- Connects a blade in a valve's socket to a wire terminal in its plug; carries about 0.02 A and must stay reliable through vibration and repeated plugging.
- Datum: the plug's mating face, z into the plug.
- Blade: 0.5 mm thick, 2.6 mm wide, tip at z 5.7.
- Terminal: brass block whose underside lies at z 9.5, with a 2.1 mm hole there; soldered to the contact before both are pushed into the plug's plastic insert from the terminal side.
- Insert: glass-filled nylon, with a slot 2.62 × 0.5 mm from z 9.5 down to 8, then 3.35 × 0.8 mm down to the mating face. A well, 2.4 mm along the slot and 3.2 mm across it, runs through the middle of both for the blade, which stands square to the slot. The contact may not pull out or push back.
- Three in each plug: 600,000 a year.

A flat tuning fork does the job without a single bend, so one progressive die stamps it from 0.5 mm brass strip.

The prongs leave a 0.42 mm gap at z 1 to 1.5 for the 0.5 mm blade, so each springs out by 0.04 mm. Over 5.75 mm of free prong, 0.7 to 0.9 mm wide, that gives about 2 N a side and some 165 MPa at the root, which half-hard brass bears. The mouth opens to 1.2 mm to catch the blade, and the slot runs to z 7, past its tip.

The shank is 2.7 mm wide in the insert's 2.62 mm slot. Barbs spread to 2.8 mm at z 8.7, inside the slot, and bite 0.09 mm into each end of it, to stop the contact from backing out; the terminal above stops it from going deeper.

Barbs of 3.2 mm could catch under the ledge at z 8, but the metal between them is solid and cannot give, so on their way in they would plough 0.29 mm into each end of the slot; glass-filled nylon springs back little of that, which would leave the shank loose and the ledge too worn to rely on. The small barbs widen the slot only above z 8.7. From there down to z 8 the contact tapers to 2.73 mm and sits tight in nylon that nothing wider has passed. Even if that nylon relaxes to 40 MPa, the two ends, 0.5 × 0.7 mm each, hold 2 × 0.35 × 40 × (0.3 for friction − 0.05 for the taper) = 7 N. A blade pushes in with about 4 N: 2 N a side on the mouth's 29° flanks, with a friction of 0.3.

A 2 mm tang stands 1.6 mm into the terminal's hole, its corners just clear, for the solder. Tin plating keeps both joint and grip sound at so small a current.

CAD program (build123d, mm):

```python
"""Contact."""

from build123d import *

BLADE_T = 0.5
CELL_FLOOR = 9.5
LEDGE_Z = 8
CONTACT_T = 0.5
CONTACT_W = 2.7
WIRE_HOLE = 2.1
TANG_H = 1.6


def contact_outline():
    """(across, height) round a tuning-fork contact with the tang that is soldered into its terminal."""
    grip, shank, tang = BLADE_T / 2 - 0.04, CONTACT_W / 2, WIRE_HOLE / 2 - 0.05
    half = [(0.4, 7), (0.4, 2.3), (grip, 1.5), (grip, 1), (0.6, 0.3), (1.05, 0.3), (1.3, 6.8), (shank + 0.05, LEDGE_Z + 0.7), (shank, LEDGE_Z + 0.7),  # barbs that stay in the slot, above the ledge
            (shank, CELL_FLOOR), (tang, CELL_FLOOR), (tang, CELL_FLOOR + TANG_H)]
    return half + [(-x, z) for x, z in half[::-1]]


with BuildPart() as contact:
    with BuildSketch(Plane.XZ.offset(-CONTACT_T / 2)):
        Polygon(*contact_outline(), align=None)
    extrude(amount=CONTACT_T)

result = contact.part
```
